After a motor's coils are wound, each stator slot is still open toward the rotor, and two coils of different phases lie side by side in it with only enamel between them. One part is to cure both. Radial sizes count from the motor's axis, along the middle of a tooth.

- Slot: between teeth 30° apart, stack 63 mm long, mouth 3 mm wide.
- Film lips beside the mouth: inner faces at 28.15 mm, ends 5.9 mm from the tooth's middle; film on the tooth side at 3.75 mm.
- Coils: begin at 28.7 mm and end at 40.35 mm, with a parallel lane of 2.7 mm between them.
- One slot also holds a sensor, 3 × 2.2 mm, in that lane.
- Axial room: 6.5 mm beyond each end of the stack.
- 400 V between phases, 155 °C, then epoxy potting.
- Needed: 48,000 a year, fitted by hand from one end.

The section is the same all along, so it is drawn as a PPSU profile and cut to length. PPSU stands the winding's heat and stays tough enough to be pushed in by hand.

The section is a T with a slightly bent head. Its head is 0.5 mm thick, in a gap of 0.55 mm between lips and coils. It reaches to 4.1 mm from each tooth's middle, so it laps each film lip by about 1.8 mm and leaves no straight path from wire to steel.

The web, also 0.5 mm thick, runs out through the lane to the outer ends of the coils and parts the phases. It lies against one side of the lane, not in its middle. That leaves 2.2 mm in one piece, just what the sensor needs, and a single profile fits all slots.

At 71 mm it stands out 4 mm at each end, where the coils start to turn. The epoxy then holds it.

The part in FreeCAD (millimetres):

```python
"""Slot wedge. Pushed in after winding. Its head laps both lips of the liner and shuts the slot; its web parts the two phases, and lies to one side to leave room for the sensor."""

import FreeCAD as App
import Part
from FreeCAD import Vector
from math import cos, radians, tan


def lean(depth, angle):
    """How far a line at this angle moves sideways over a depth."""
    return depth * tan(radians(angle))


def turned(point, angle):
    x, y = point
    p = App.Rotation(Vector(0, 0, 1), angle).multVec(Vector(x, y, 0))
    return p.x, p.y


STACK = 63
TEETH = 12
HALF_SLOT = 180 / TEETH
SHOE_BACK = 27.9
YOKE = 40.6
LINER_T = 0.25
WEDGE_T, WEDGE_OVER, WEDGE_EDGE, WEDGE_PLAY = 0.5, 4, 4.1, 0.05
NEEDLE_LANE = 2.7
COIL_X = (SHOE_BACK + LINER_T + WEDGE_T + WEDGE_PLAY, YOKE - LINER_T)


def in_slot(x, y):
    """A point beside a tooth that lies along x, seen from the slot next to it."""
    return turned((x, y), -HALF_SLOT)


def beside_tooth(x, gap):
    """How far from a tooth's axis a gap in the middle of the slot begins."""
    return lean(x, HALF_SLOT) - gap / 2 / cos(radians(HALF_SLOT))


def both_sides(points, x):
    """A line along one side of a slot, across its middle level with x on the teeth, and back along the other side."""
    return [*points, (x / cos(radians(HALF_SLOT)), 0), *[(u, -v) for u, v in reversed(points)]]


LANE_END = (COIL_X[1] - lean(NEEDLE_LANE / 2, HALF_SLOT) * cos(radians(HALF_SLOT))) / cos(radians(HALF_SLOT))
WEB_Y = NEEDLE_LANE / 2 - WEDGE_T

under, over = SHOE_BACK + LINER_T, SHOE_BACK + LINER_T + WEDGE_T
root = in_slot(over - WEDGE_T / 2, beside_tooth(over, NEEDLE_LANE))[0]
length = STACK + 2 * WEDGE_OVER

section = both_sides([in_slot(over, WEDGE_EDGE)], over) + both_sides([in_slot(under, WEDGE_EDGE)], under)[::-1]
outline = Part.makePolygon([Vector(x, y, 0) for x, y in section + section[:1]])
head = Part.Face(outline).extrude(Vector(0, 0, length))
web = Part.makeBox(LANE_END - root, WEDGE_T, length, Vector(root, WEB_Y, 0))
wedge = head.fuse(web).removeSplitter()
wedge = wedge.makeFillet(0.15, [e for e in wedge.Edges if e.BoundBox.ZLength > length / 2])

result = wedge
Part.show(result)
```
